Front frame of a reception robot's tilting screen head. Datum: the middle of the glass's face; x to the robot's left, y up, z forward, in mm.

- Glass 334.8 x 228.8 x 1.1, corners 29.4, on 0.5 tape; behind it a display of 316 x 186 x 3.5. Together 0.54 kg.
- Camera barrels of 9 at (-72, 103) and (-52, 103).
- A metal carrier lies from z -8 to -10, with three slots 21 wide at x 0 and ±120, upper edge at y 105. Its bottom flange has M3 threads at x ±62 and ±124, z -15.5.
- On top, 30 behind the glass: six microphones on a circle of 36 round a 10 mm camera. They should lie nearly level with the screen 15 to 20 degrees back. Water-repellent mesh and 1.5 of closed-cell foam, glued under the roof, seal their holes and the camera's.
- USB-C socket in the left side at y -10, z -10.
- A back shell closes the head; rain falls from above.
- Dealers remove frame and screen together.
- 3,000 a year.

Frame and screen must come off as one. Three slanted lugs at the top hook behind the carrier's slots, and four countersunk M3 screws hold the lower edge from underneath.

The frame is moulded in ABS with 2.5 mm walls, 342 x 236 mm at the front. The glass lies on a ledge 1.6 mm deep, inside a 2.5 mm lip with 1.1 mm of play. The opening behind clears the display by 1.5 mm all round.

The roof rises 20 degrees toward the back, so the microphones lie level with the screen 20 degrees back and within 5 degrees at 15. Their holes are drilled after moulding, square to the slope.

At the rear a 1.2 mm eave laps over the back shell, so rain runs past the seam. The sides have 1.5 degrees of draft; USB opening, screw holes, the flute in the right side and the groove round the microphones need slides, one on each of the four sides. Windows in the ledge let the mould form the lugs.

The model, in CadQuery:

```python
"""Head frame, about the brief's datum. The names of directions are the upright robot's: here UP points forward out of the glass, and REAR points up the screen."""

import math
import cadquery as cq

THIN = 2.5  # the frame's walls
DRAFT = 1.5
SHUT_OFF = 3
ROOT = THIN / 2  # the radius where two walls meet
GAP = 0.3  # between two covers
FAR = 260  # reach of a trimming body
M3, M4, M6, M8 = 3, 4, 6, 8  # tapped holes
CLEAR = {M3: 3.4, M4: 4.5, M6: 6.6, M8: 9}
SUNK_D = {M3: 6.72, M6: 13.44}  # ISO 10642 heads
HEAD_W, HEAD_H, HEAD_R = 342, 236, 33
ROOF = 20  # the roof rises toward the back
BACK_RIM, BACK_CROWN, BACK_RIDGE = 14, 37, 10  # depth of the back: at its corners, more in the middle, more again under the roof
RIM_W = 2.5
GLASS_T = 1.1
TAPE_T = 0.5
LCD_W = 316
LCD_H = 186
EYES = ((-72, 103, 9), (-52, 103, 4))  # the two cameras: x, y, window
MIC_D, MIC_BACK, MIC_RING_D = 46, 30, 36
PORT_Y, PORT_Z, PORT_W, PORT_H = -10, -10, 13.5, 7.5  # it admits the grip of a USB Type-C plug
RECESS = 0.8
FLUTE_Y, FLUTE_Z, FLUTE_L, FLUTE_W = -6, -12.5, 66, 5  # a shallow flute in the frame's right side
SHEET_T = 2
LEDGE_Z = -GLASS_T - TAPE_T
CARRIER_Z = -8
CARRIER_BACK = CARRIER_Z - SHEET_T
FOOT_SCREWS, FOOT_Z = (62, 124), -15.5  # their heads show under the head
LUGS, LUG_Y, LUG_W, LUG_T, LUG_HOLD, LUG_SLOPE = (0, 120, -120), 105, 18, 3.5, 4.5, 65  # slanted lugs at the top of the frame
EAVE_T = 1.2  # the frame laps over the edge of the back
BACK_GATE_X, BACK_GATE_W, GATE_ROOM = 20, 6, 0.6  # the back is gated on its lower edge, where a pocket in the eave leaves room for the vestige
MIC_HOLE = 1.5
FISHEYE_D = 10


def rounded(width, height, radius):
    """A rectangle with round corners."""
    return cq.Sketch().rect(width, height).vertices().fillet(radius)


def countersunk(start, depth, size=M3):
    """A hole for a countersunk screw that points up the screen."""
    head, d = SUNK_D[size], CLEAR[size]
    profile = [(0, -1), (head / 2, -1), (head / 2, 0), (d / 2, (head - d) / 2), (d / 2, depth), (0, depth)]
    return cq.Workplane("XY", origin=start).polyline(profile).close().revolve(360, (0, 0, 0), (0, 1, 0))


def back_depth(x, y):
    """How far the back lies behind the glass."""
    across = abs(x) / (HEAD_W / 2 + 6)
    down = max(-y, 0) / (HEAD_H / 2 + 9)
    ridge = 1 / (1 + math.exp((HEAD_H / 2 - 12 - y) / 11))
    return BACK_RIM + BACK_CROWN * (1 - across ** 5) * (1 - down ** 5) + BACK_RIDGE * ridge * (1 - across ** 2)


def behind_back(inset):
    """All that lies behind the head's back, moved in by inset."""
    wires = []
    for y in range(-126, 155, 14):
        points = []
        for x in (k * 15 for k in range(-12, 13)):
            steep = math.hypot(1, back_depth(x + 0.5, y) - back_depth(x - 0.5, y), back_depth(x, y + 0.5) - back_depth(x, y - 0.5))
            points.append(cq.Vector(x, y, inset * steep - back_depth(x, y)))
        corners = [points[-1], cq.Vector(points[-1].x, y, -120), cq.Vector(points[0].x, y, -120), points[0]]
        spline = cq.Edge.makeSpline(points, parameters=list(range(len(points))))
        wires.append(cq.Wire.assembleEdges([spline, *(cq.Edge.makeLine(a, b) for a, b in zip(corners, corners[1:]))]))
    return cq.Solid.makeLoft(wires)


def head_outline(inset, front=0.0, back=-75):
    """The head's outline, drawn back from the glass with its draft and its rising roof."""
    sections = []
    for z in (front, back):
        side = -z * math.tan(math.radians(DRAFT)) - inset
        roof = -z * math.tan(math.radians(ROOF)) - inset / math.cos(math.radians(ROOF))
        section = rounded(HEAD_W + 2 * side, HEAD_H + side + roof, HEAD_R + side)
        sections.append(section.moved(cq.Location(cq.Vector(0, (roof - side) / 2, z))))
    return cq.Workplane("XY").placeSketch(*sections).loft(ruled=True)


def roof_plane():
    """The middle of the microphone ring on the roof; z looks out."""
    return cq.Plane(
        origin=(0, HEAD_H / 2 + MIC_BACK * math.tan(math.radians(ROOF)), -MIC_BACK),
        xDir=(1, 0, 0),
        normal=(0, math.cos(math.radians(ROOF)), math.sin(math.radians(ROOF))),
    )


def foot_screws():
    """Where the heads of the four screws under the head lie."""
    y = FOOT_Z * math.tan(math.radians(DRAFT)) - HEAD_H / 2 + 0.1
    return [(side * x, y, FOOT_Z) for x in FOOT_SCREWS for side in (1, -1)]


def port_opening():
    return (
        cq.Workplane("YZ", origin=(HEAD_W / 2 - THIN - 0.5, PORT_Y, PORT_Z))
        .rect(PORT_W, PORT_H)
        .extrude(20)
        .edges("|X")
        .fillet(1)
    )


def flute():
    return cq.Workplane("YZ", origin=(RECESS - HEAD_W / 2, FLUTE_Y, FLUTE_Z)).slot2D(FLUTE_L, FLUTE_W).extrude(-20)


def lug_run(rise):
    """How far down the screen the frame slides as it comes off the carrier by rise."""
    return rise / math.tan(math.radians(LUG_SLOPE))


def lug(x):
    """A slanted blade that hooks behind the carrier; the screws under the head keep it there."""
    tip, root = CARRIER_BACK - LUG_HOLD, LEDGE_Z - THIN + 0.5
    edge = LUG_Y - 0.15 - lug_run(tip - CARRIER_BACK)
    return (
        cq.Workplane("XY", origin=(x, edge - LUG_T / 2, tip))
        .rect(LUG_W, LUG_T)
        .workplane(offset=root - tip)
        .center(0, -lug_run(root - tip))
        .rect(LUG_W + 2 * (root - tip) * math.tan(math.radians(DRAFT)), LUG_T)
        .loft(ruled=True)
    )


def lug_pad(x):
    """A pad beside a lug, which widens toward the ledge."""
    length = 4.5
    more = length * math.tan(math.radians(DRAFT))
    return (
        cq.Workplane("XY", origin=(x, LUG_Y - 3, CARRIER_Z))
        .slot2D(10, 1.6, 90)
        .workplane(offset=length)
        .slot2D(10 + 2 * more, 1.6 + 2 * more, 90)
        .loft(ruled=True)
    )


def lug_window(x):
    """The mould reaches the lug's slope through this opening in the ledge."""
    low, high = LUG_Y - lug_run(LEDGE_Z - THIN - CARRIER_BACK), LUG_Y + lug_run(LUG_HOLD) + 0.5
    length = LUG_HOLD - CARRIER_BACK
    sections = []
    for z in (0, length):
        more = z * math.tan(math.radians(SHUT_OFF))
        section = rounded(LUG_W + 2 + 2 * more, high - low + 2 * more, 0.5 + more)
        sections.append(section.moved(cq.Location(cq.Vector(x, (low + high) / 2, CARRIER_BACK - LUG_HOLD + z))))
    return cq.Workplane("XY").placeSketch(*sections).loft(ruled=True)


def gate_pocket():
    """Inside the frame's lower eave."""
    floor = 2 * THIN - back_depth(BACK_GATE_X, -HEAD_H / 2)
    room = cq.Workplane("XY", origin=(BACK_GATE_X - BACK_GATE_W, -FAR, -FAR)).box(2 * BACK_GATE_W, FAR, FAR, centered=False)
    return head_outline(EAVE_T + GAP - GATE_ROOM, floor).intersect(room)


def head_frame_blank():
    """The frame as it leaves the mould."""
    hollow = head_outline(THIN, LEDGE_Z - THIN, -80).faces(">Z").edges().fillet(ROOT)
    glass = (
        cq.Workplane("XY", origin=(0, 0, LEDGE_Z))
        .rect(HEAD_W - 2 * RIM_W, HEAD_H - 2 * RIM_W)
        .extrude(5)
        .edges("|Z")
        .fillet(HEAD_R - RIM_W)
    )
    frame = (
        head_outline(0)
        .faces(">Z")
        .edges()
        .fillet(1)
        .cut(hollow)
        .cut(head_outline(EAVE_T, 0, -80).intersect(behind_back(THIN + 0.2)))
        .cut(behind_back(0))
        .cut(gate_pocket())
        .cut(glass)
    )
    for x in LUGS:
        frame = frame.cut(lug_window(x))  # under the glass
    for x in LUGS:
        frame = frame.union(lug(x))
        for way in (1, -1):  # with a pad each side
            frame = frame.union(lug_pad(x + way * (LUG_W / 2 + 4)))

    screen = cq.Workplane("XY", origin=(0, 0, -6)).rect(LCD_W + 3, LCD_H + 3).extrude(6).edges("|Z").fillet(2)
    eyes = (
        cq.Workplane("XY", origin=(0, 0, -6))
        .pushPoints([(x, y + 1) for x, y, _ in EYES])
        .slot2D(FISHEYE_D + 2, FISHEYE_D, 90)
        .extrude(6)
    )
    frame = frame.cut(screen).cut(eyes).cut(port_opening()).cut(flute())
    for at in foot_screws():
        frame = frame.cut(countersunk(at, 4))

    # the ring round the microphones
    ring = cq.Workplane(roof_plane()).circle(MIC_D / 2).circle(MIC_D / 2 - 1).extrude(-0.5)
    return frame.cut(ring)


# the six microphone holes, and the fisheye's window
microphones = cq.Workplane(roof_plane()).polarArray(MIC_RING_D / 2, 0, 360, 6).circle(MIC_HOLE / 2).extrude(-THIN)
fisheye = cq.Workplane(roof_plane()).circle((FISHEYE_D + 0.2) / 2).extrude(-THIN)

result = head_frame_blank().cut(microphones).cut(fisheye)
```
